- Frame of a humanoid robot's head: carries the face visor, a depth camera and the rear shell on the neck's nodding servo.
- Datum: the nod axis, in the neck's middle. Positions are to the robot's left, and up.
- Servo: output face 20 mm to the right, with four M3 threads on an 18 mm circle at 45°. The body is 46 mm across.
- Visor: four bosses for 3.5 mm tapping screws end 56 mm ahead, at 34 and -8 left, 46 and 104 up.
- Camera: its back is 56 mm ahead; M3 threads at -8 and 37 left, 75 up.
- Rear shell: three M3 screws meet it 47 mm behind the axis, at (3, 46), (23, 46) and (13, 104).
- Head of about 1 kg, nodding ±25°; servo peak 7 N m.
- 600 a year, indoors.

The servo's face looks sideways and everything else looks forward or back, so two flat faces at a right angle do the job. One 3 mm sheet of 5052 is cut by laser and bent once, to an inner radius of 3 mm. It needs no tool of its own, which suits 600 a year.

The side leg lies on the servo's output. At peak torque each of the four screws takes 7 / (4 × 0.009) = 194 N. The leg is 41 mm wide at the level of the axis, and widens upward to reach the bend.

The front leg is 69 mm wide and 82 mm high, and its front face is 56 mm ahead. Visor and camera both seat on that face, so their distance depends on one surface. The visor's holes are 4 mm, for screws driven from behind.

The sheet's rear face is 53 mm ahead, so standard spacers of 100 mm reach the rear shell's screws.

The part in build123d (millimetres):

```python
"""Head bracket."""

import math
from types import SimpleNamespace as Sizes
from build123d import *

X, Y, Z = Vector(1, 0, 0), Vector(0, 1, 0), Vector(0, 0, 1)


def sin(degrees):
    return math.sin(math.radians(degrees))


def cos(degrees):
    return math.cos(math.radians(degrees))


CLEAR = {2: 2.4, 2.5: 2.9, 3: 3.4, 4: 4.5, 5: 5.5, 6: 6.6, 8: 9}
CUT = Mode.SUBTRACT


def polar(radius, angles):
    return [(radius * cos(a), radius * sin(a)) for a in angles]


def spaced(count, first=0.0):
    return [first + 360 * k / count for k in range(count)]


def joined(bends):
    """The face inside a chain of (arrive, middle, leave) points: arcs with straight lines between them."""
    edges = []
    for (a, m, b), (c, _, _) in zip(bends, bends[1:] + bends[:1]):
        edges += [Edge.make_three_point_arc(a, m, b)] if (a - b).length > 1e-6 else []
        edges += [Edge.make_line(b, c)] if (b - c).length > 1e-6 else []
    face = Face(Wire(edges))
    return face if face.normal_at().Z > 0 else -face


def outline(corners):
    """A polygon; a corner (u, v, r) is rounded."""
    points, bends = [Vector(*c[:2]) for c in corners], []
    for k, p in enumerate(points):
        a, b, r = (points[k - 1] - p).normalized(), (points[(k + 1) % len(points)] - p).normalized(), (*corners[k], 0)[2]
        half = a.get_angle(b) / 2
        bends.append((p + a * (r * cos(half) / sin(half)), p + (a + b).normalized() * (r / sin(half) - r), p + b * (r * cos(half) / sin(half))) if r else (p, p, p))
    return joined(bends)


def prism(face, axis, lo, hi):
    """A sketch drawn along an axis. Its coordinates: y, z along X; x, z along Y; x, y along Z; or those of a plane."""
    plane, along = (axis, axis.z_dir) if isinstance(axis, Plane) else (Plane.YZ if axis == X else Plane.XZ if axis == Y else Plane.XY, axis)
    return Solid.extrude(Pos(along * lo) * (plane * face), along * (hi - lo))


def pad(face, axis, lo, hi, mode=Mode.ADD):
    add(prism(face, axis, lo, hi), mode=mode)


def on_plane(plane, spots, height=0.0):
    return [plane.from_local_coords((u, v, height)) for u, v in spots]


def holes(points, along, diameter, depth):
    with Locations([Plane(p, z_dir=along).location for p in points]):
        Cylinder(diameter / 2, depth, align=(Align.CENTER, Align.CENTER, Align.MIN), mode=CUT)


SERVO = Sizes(radius=23, length=36, face=40, back=polar(18, spaced(4, 45)), out=polar(9, spaced(4, 45)))
CAMERA = Sizes(z=987, screws=22.5)
SHEET = 3
FACE_Y, FACE_X, FACE_Z = -56, 46, (34, 116)
VISOR_BOSSES = [(34, 46), (34, 104), (-8, 46), (-8, 104)]
HEAD_POSTS = [(3, 46), (23, 46), (13, 104)]
EYE_LEVEL = 75


def angle_section(sheet, u, v, reach_u, reach_v):
    """A sheet bent square, with its outer corner at u, v; the legs run to reach_u and reach_v."""
    su, sv = math.copysign(sheet, reach_u - u), math.copysign(sheet, reach_v - v)
    return outline([(u, v, 2 * sheet), (reach_u, v), (reach_u, v + sv), (u + su, v + sv, sheet), (u + su, reach_v), (u, reach_v)])


face = -SERVO.face / 2
with BuildPart() as bracket:
    pad(angle_section(SHEET, face - SHEET, FACE_Y, FACE_X, 16), Z, -16, FACE_Z[1])
    pad(outline([(FACE_Y, FACE_Z[0]), (FACE_Y + 12, FACE_Z[0]), (-16, -16, 8), (16, -16, 8), (16, 40, 8), (FACE_Y + 20, FACE_Z[1]), (FACE_Y, FACE_Z[1])]), X, face - SHEET, FACE_X, Mode.INTERSECT)
    holes(on_plane(Plane.YZ, SERVO.out, face - SHEET), X, CLEAR[3], SHEET)
    holes([(x, FACE_Y, z) for x, z in VISOR_BOSSES], Y, 4, SHEET)
    holes([(x, FACE_Y, z) for x, z in HEAD_POSTS + [(-8, EYE_LEVEL), (CAMERA.screws * 2 - 8, EYE_LEVEL)]], Y, CLEAR[3], SHEET)

result = bracket.part
```
